Between a toy quadcopter's circuit board and its battery goes a cradle that holds the board down, guides the battery and keeps it in until someone pulls it by hand. Heights are from the floor, x = y = 0 is the body's middle, and the tail is toward +y. The board's top is at z = 16.4, with 3.0 mm holes at (±8.8, −19) and (±8, 18.6), through which 2.9 mm spigots rise to z = 18.4. Plugs stand on the board beyond x = ±10.8, at y = ±8, and between the front holes, from x = −5.5 to 6.0 and y = −20.7 to −15.1; all reach z = 22.1. The battery's leads come down to the board at (±2.3, −12.8). The battery case is 22.9 mm wide, slides in along −y with its underside at z = 22.8, and stops at y = −3; a pocket 5.8 mm wide and 1.2 mm deep starts at y = 1.9. The fixed plug is 6.4 x 4 mm, with its face at y = −3 and underside at z = 23.8, and has a flange 8.4 mm wide and 1.2 mm thick, centred at y = −5. Foam over a pressure sensor at (3.9, −6) must be pressed down to z = 20.8. Build 100,000 yearly.

One ABS moulding can do all of this, because every feature draws up or down. A 1.2 mm deck stands on four legs over the spigots, and a 1.4 mm screw down each leg clamps cradle and board together, its head sunk below the battery.

The latch is a tongue cut from the deck, 8.4 mm wide, rooted at y = 16. Its barb is 1.1 mm high. Pressing it down over about 13 mm strains the root by 3 × 1.2 × 1.1/(2 × 13²) = 1.2% and takes about 4 N. The entry face slopes at 30° and the holding face at 50°, so at a friction of 0.3 a pull of roughly 9 N should free the barb; the plug's grip comes on top, and the whole needs a test.

Guides stand 0.3 mm off the battery's sides and flare toward the tail. A holder at the front takes the plug, to be glued in, and a pad under the deck presses the foam.

The model, in FreeCAD:

```python
"""Battery cradle."""

import math

import FreeCAD as App
import Part
from FreeCAD import Vector

WALL = 1.0
DRAFT = 1.0
PLAY = 0.1
CLEAR_D = 1.6
HEAD_ROOM_D = 3.0
BOARD_Z, BOARD_T = 15.6, 0.8
BOARD_TOP = BOARD_Z + BOARD_T
BOARD_HOLES = [(x * side, y) for x, y in ((8.8, -19), (8, 18.6)) for side in (1, -1)]
SPIGOT_H = 2.8
BOARD_HOLE_D = 3.0
BOARD_SEAT_Z = BOARD_Z + SPIGOT_H + PLAY + WALL  # under the screw heads
BAROMETER_AT = (3.9, -6)
FOAM_W = 6
FOAM_FITTED = 4.4
PACK_W = 22.9
PACK_FRONT = -3
PACK_Z = 22.8
PACK_FLOOR = PACK_Z + WALL
BAY_W = PACK_W + 0.5
CONTACT_W = 6.4
CRADLE_W, CRADLE_BACK, CRADLE_T, LEG_D = 20, 31, 1.2, 4.9
CRADLE_Z = PACK_Z - CRADLE_T
GUIDE_YS, GUIDE_L, GUIDE_T, GUIDE_FLARE = (0.5, 28), 6, 1.05, 1.2
LATCH_ROOT = 16
LATCH_W = 8.4
LATCH_SLIT = 1.0
BARB_Y, BARB_W, BARB_H, BARB_IN, BARB_OUT = 2.0, 5, 1.1, 30, 50  # its front foot, its size, and the angles of its two faces
LATCH_TIP = BARB_Y - 0.4


def slope(degrees):
    return math.tan(math.radians(degrees))


def polygon(points):
    return Part.makePolygon([*points, points[0]])


def box(width, length, height, x, y, z):
    """A box centred on x and y that stands on z."""
    return Part.makeBox(width, length, height, Vector(x - width / 2, y - length / 2, z))


def rounded_box(width, length, height, radius, x, y, z):
    """A box with its upright edges rounded."""
    form = box(width, length, height, x, y, z)
    upright = [e for e in form.Edges if e.BoundBox.ZLength > height / 2]
    return form.makeFillet(radius, upright)


def tapered(points, height, taper):
    """A prism on a counterclockwise outline, whose sides lean in by taper degrees."""
    inset = height * slope(taper)
    inward = [Vector(0, 0, 1).cross(b - a).normalize() for a, b in zip(points, points[1:] + points[:1])]
    top = [
        p + (m + n) * (inset / (1 + m.dot(n))) + Vector(0, 0, height)
        for p, m, n in zip(points, inward[-1:] + inward, inward)
    ]
    return Part.makeLoft([polygon(points), polygon(top)], True, True)


def both_sides(shapes):
    return shapes + [s.mirror(Vector(0, 0, 0), Vector(1, 0, 0)) for s in shapes]


def barb():
    """The latch's barb: a shallow face lets the battery in, and a steep one holds it."""
    crest = BARB_Y + BARB_H / slope(BARB_OUT)
    side_view = [
        (BARB_Y, PACK_Z),
        (crest + 0.3 + BARB_H / slope(BARB_IN), PACK_Z),
        (crest + 0.3, PACK_Z + BARB_H),
        (crest, PACK_Z + BARB_H),
    ]
    face = Part.Face(polygon([Vector(-BARB_W / 2, y, z) for y, z in side_view]))
    return face.extrude(Vector(BARB_W, 0, 0))


def battery_guides(inner, z):
    """Plans of the cradle's guides on one side, which flare toward the tail; with inner 0, of the deck under them."""
    guides = []
    for y in GUIDE_YS:
        face = [(BAY_W / 2, y - GUIDE_L / 2), (BAY_W / 2, y), (BAY_W / 2 + GUIDE_FLARE, y + GUIDE_L / 2)]
        guides.append(
            [Vector(px + GUIDE_T, py, z) for px, py in face]
            + [Vector(px * inner, py, z) for px, py in face[::-1]]
        )
    return guides


def make_deck():
    leg_x, front = BOARD_HOLES[0]
    deck = Part.makeBox(CRADLE_W, CRADLE_BACK - front, CRADLE_T, Vector(-CRADLE_W / 2, front, CRADLE_Z))
    under_guides = [
        Part.Face(polygon(points)).extrude(Vector(0, 0, CRADLE_T))
        for points in battery_guides(0, CRADLE_Z)
    ]
    over_legs = [Part.makeCylinder(LEG_D / 2 + 0.1, CRADLE_T, Vector(x, y, CRADLE_Z)) for x, y in BOARD_HOLES]
    deck = deck.multiFuse(both_sides(under_guides) + over_legs).removeSplitter()

    latch_l = LATCH_ROOT - LATCH_TIP
    slit_w = LATCH_W + 2 * LATCH_SLIT
    deck = deck.cut([
        rounded_box(2 * leg_x - LEG_D, 21, CRADLE_T, 1.5, 0, front, CRADLE_Z),
        Part.makeBox(slit_w, latch_l + LATCH_SLIT, CRADLE_T, Vector(-slit_w / 2, LATCH_TIP - LATCH_SLIT, CRADLE_Z)),
        rounded_box(12, 6, CRADLE_T, 1.5, 0, CRADLE_BACK - 5.5, CRADLE_Z),
    ])
    latch = Part.makeBox(LATCH_W, latch_l, CRADLE_T, Vector(-LATCH_W / 2, LATCH_TIP, CRADLE_Z))
    return deck.fuse(latch).removeSplitter()


def make_battery_cradle():
    """Clamps the board, keeps the cell off it, guides the battery and carries its plug and latch."""
    added = [barb()]
    removed = []
    added += both_sides([tapered(points, 2.4, DRAFT) for points in battery_guides(1, PACK_Z)])

    # Holder of the plug, whose face stops the battery
    plug_y = PACK_FRONT - 2
    x = (CONTACT_W + 4.6) / 2
    outline = [
        Vector(-x, plug_y - 2, PACK_Z),
        Vector(x, plug_y - 2, PACK_Z),
        Vector(x, plug_y + 2, PACK_Z),
        Vector(-x, plug_y + 2, PACK_Z),
    ]
    added.append(tapered(outline, WALL + 3, 0.6))
    removed.append(box(CONTACT_W + 2 * PLAY, 5, 4, 0, plug_y, PACK_FLOOR))
    removed.append(box(CONTACT_W + 2 + 2 * PLAY, 1.2 + 2 * PLAY, 4, 0, plug_y, PACK_FLOOR))

    # Pad that presses the foam on the barometer
    pad_z = BOARD_TOP + FOAM_FITTED
    added.append(box(FOAM_W + 0.4, FOAM_W + 0.4, PACK_Z - pad_z, *BAROMETER_AT, pad_z))

    # Legs: each sits over a spigot of the hull, and sinks its screw's head under the deck
    for x, y in BOARD_HOLES:
        foot = Vector(x, y, BOARD_TOP)
        seat = Vector(x, y, BOARD_SEAT_Z)
        added.append(Part.makeCone(LEG_D / 2, LEG_D / 2 + 0.06, CRADLE_Z - BOARD_TOP, foot))
        spigot_room = Part.makeCone(
            BOARD_HOLE_D / 2 + 0.02, BOARD_HOLE_D / 2 - 0.02, BOARD_SEAT_Z - WALL - BOARD_TOP, foot
        )
        head_room = Part.makeCone(HEAD_ROOM_D / 2, HEAD_ROOM_D / 2 + 0.05, PACK_Z - BOARD_SEAT_Z, seat)
        screw_hole = Part.makeCylinder(CLEAR_D / 2, WALL, seat - Vector(0, 0, WALL))
        removed += [spigot_room, head_room, screw_hole]

    cradle = make_deck().multiFuse(added).removeSplitter()
    for tool in removed:
        cradle = cradle.cut(tool)
    return cradle.removeSplitter()


result = make_battery_cradle()
Part.show(result)
```
